Two door hinges are screwed to an oven's front plate, which is only 1.5 mm stainless sheet. Each needs a backing that takes the screws and spreads their load.

- Screws: three M5 in a level row, 14.5 mm apart.
- Room behind the sheet, from the middle screw: 15 toward the near level flange, where its bend begins, and 32 toward the case's side. The chamber's opening begins 36 toward the middle and 51 away from that flange.
- The lower corner mirrors the upper, but its screws sit 1.5 farther from both the level flange and the opening.
- Worst load, at the lower hinge: someone leans on the open door, and its stop puts 40 N m on the screws, about a vertical axis. Nothing may bend.
- With the chamber in place, nobody can reach behind the sheet.
- Dry, warm air.
- 4,000 a year.

Within the 29 mm between the outer screws, 40 N m is a pair of forces of 1.4 kN, too much for 1.5 mm sheet. Spread over 136 mm it falls to 0.3 kN. So the backing gets a long tail, which reaches 105 mm from the middle screw, between the chamber's opening and the flange that stiffens the sheet. The tail narrows from 52 to 14.5 mm, as the moment also fades toward its tip.

It is 5 mm thick. That gives an M5 screw six turns of thread, where the sheet alone would give fewer than two, and no loose nut has to be held behind.

The edges stay at least 0.5 and 1 mm clear of the two bends, so the plate lies flat. It is laser cut from 304 and TIG welded along its edges to the stainless sheet. The threads run right through; turned over, the same piece fits the other corner.

CAD program (OpenSCAD, mm):

```openscad
// Hinge backing. Spreads the door's weight over the front plate's corner; its tail takes the stop's moment along the flange.

$fn = 96;

HINGE_SCREW_PITCH = 14.5;
NUT_PLATE_T = 5;
// the last two: from the middle screw
BACKING_W = 62;
BACKING_H = 52;
BACKING_EDGE = 14.5;
BACKING_TAIL = 105;

// Welded behind the front plate.
module tapped_plate(corners) {
    linear_extrude(NUT_PLATE_T)
        difference() {
            offset(r = 2) offset(delta = -2) polygon(corners);
            for (i = [-1:1])
                translate([i * HINGE_SCREW_PITCH, 0]) circle(2.5);  // M5
        }
}

a = BACKING_W / 2;
inner = BACKING_EDGE - BACKING_H;

tapped_plate([
    [-a, inner],
    [a, inner],
    [a, BACKING_EDGE],
    [-BACKING_TAIL, BACKING_EDGE],
    [-BACKING_TAIL, 0]
]);
```
